A telescope camera of up to 20 kg turns slowly about the optical axis. This housing holds the fixed halves of its motor and its bearing in line. Heights count from the stage it stands on.

- Ring motor: stator 230 mm outside, from height 5 to 27, glued in. Torque 30 Nm at most. Its lead leaves sideways at height 14.
- Crossed roller bearing: steel, 220 mm outside, 20 mm wide, from height 32 to 52, glued in and held down by a ring on top. The rotor inside needs a 200 mm clear bore.
- Six M5 screws on a 250 mm circle run from that ring through to the stage.
- The camera's weight tips the bearing by 18 Nm.
- Temperature -20 to +35 °C. Keep it light.
- Outside diameter at most 300 mm.
- Six a year.

Both seats must share one axis, so the part is turned. I start from aluminium tube, since most of a solid blank would end as chips. The lower bore is 230.1 mm for the stator, the upper 220.1 mm for the bearing; 0.05 mm all round is room for the glue. Between them a 5 mm rib of 206 mm bore gives each a shoulder.

Outside it is 270 mm. That puts the M5 holes in the middle of the wall, with 7 mm of metal on either side at the motor. The screws run the full 52 mm and clamp ring, housing and stage in one stack. A 9 mm side hole lets the lead out.

Aluminium keeps it light but shrinks more than the bearing: at -20 °C by 12 × 10⁻⁶ × 110 × 40 = 0.05 mm in radius, the whole glue gap. The bearing's cold running torque has to be tested.

The model, in CadQuery:

```python
"""Rotator housing."""

import cadquery as cq

CLEAR = {3: 3.4, 4: 4.5, 5: 5.5, 6: 6.6, 8: 9, 10: 11, 12: 13.5}  # ISO 273
LEAD_IN = 0.6
SLIP = 0.05
STAGE_Z = 868
STAGE_T = 20
ROTATOR_Z = STAGE_Z + STAGE_T
ROTATOR_H = 52
CROSS_R = 110
CROSS_W = 20
RING_MOTOR_Z = 893
RING_MOTOR_H = 22
RING_MOTOR_R = 115
ROTATOR_WAY_Z = 14

motor, bearing = RING_MOTOR_Z + RING_MOTOR_H - ROTATOR_Z, ROTATOR_H - CROSS_W

housing = (
    cq.Workplane("XZ")
    .polyline([
        (RING_MOTOR_R + SLIP, 0),
        (135, 0),
        (135, ROTATOR_H),
        (CROSS_R + SLIP, ROTATOR_H),
        (CROSS_R + SLIP, bearing),
        (103, bearing),
        (103, motor),
        (RING_MOTOR_R + SLIP, motor),
    ])
    .close()
    .revolve(360, (0, 0, 0), (0, 1, 0))
)

# a lead-in on each square outer corner
housing = housing.faces("<Z or >Z").edges("%CIRCLE").chamfer(LEAD_IN)
housing = housing.edges("%CIRCLE").edges(cq.selectors.RadiusNthSelector(0)).chamfer(LEAD_IN)

screws = (
    cq.Workplane("XY")
    .polarArray(125, 30, 360, 6)
    .circle(CLEAR[5] / 2)
    .extrude(ROTATOR_H)
)
way = cq.Workplane("YZ", origin=(-135, 0, ROTATOR_WAY_Z)).circle(9 / 2).extrude(24)

result = housing.cut(screws).cut(way)
```
